Please design the front leg of a welded table that carries stacks of steel sheet. The table top is 700 above the floor. The leg stands between an 80 high, 50 wide top rail and a 6 thick foot plate. Cross tubes, 50 square, join it with their centres 235 above the floor. Long sheets overhang at this end, so a full stack of 3.6 t puts up to 12 kN on the leg. On its front face, 560 above the floor, it carries a rubber bumper with an M8 stud 12 long. The other side of that wall can't be reached once the table is welded. Indoors, painted. 40 a year.

Twelve kilonewtons is little for a short steel leg, so the choice follows the neighbours. Square tube, 50 x 50 x 4 in S235, matches the width of the top rail and gives the cross tubes flat faces to be welded to.

Between rail and foot plate the leg is 700 - 80 - 6 = 614 mm long, sawn square. Its section is about 708 mm². At the bumper hole 664 mm² are left, and 12 kN gives 18 MPa there.

The bumper needs a thread in a 4 mm wall that is closed behind. I drill an 11 mm hole through the front wall only, 554 mm above the leg's lower end, for an M8 blind rivet nut, which is set from outside.

CAD program (CadQuery, mm):

```python
"""Table front leg, drawn about its middle: z = 0 lies 313 above the floor, and the front face looks toward -y."""

import cadquery as cq

CAP_T = 6
TABLE_H = 700
LEG = 50
TABLE_RAIL_H = 80
TABLE_WALL = 4
TABLE_R = 6
BUMPER_Z = 560
RIVET_NUT = 11
LEG_L = TABLE_H - TABLE_RAIL_H - CAP_T


def tube(w, h, wall, radius, length):
    """A rectangular hollow section, centred on the plane."""
    bore = (
        cq.Workplane("XY")
        .box(w - 2 * wall, h - 2 * wall, length)
        .edges("|Z")
        .fillet(radius - wall)
    )
    return cq.Workplane("XY").box(w, h, length).edges("|Z").fillet(radius).cut(bore)


def make_table_leg():
    return tube(LEG, LEG, TABLE_WALL, TABLE_R, LEG_L)


def make_table_front_leg():
    return (
        make_table_leg()
        .copyWorkplane(cq.Workplane("XZ", origin=(0, -LEG / 2, 0)))
        .pushPoints([(0, BUMPER_Z - CAP_T - LEG_L / 2)])
        .hole(RIVET_NUT, 2 * TABLE_WALL)
    )


result = make_table_front_leg()
```
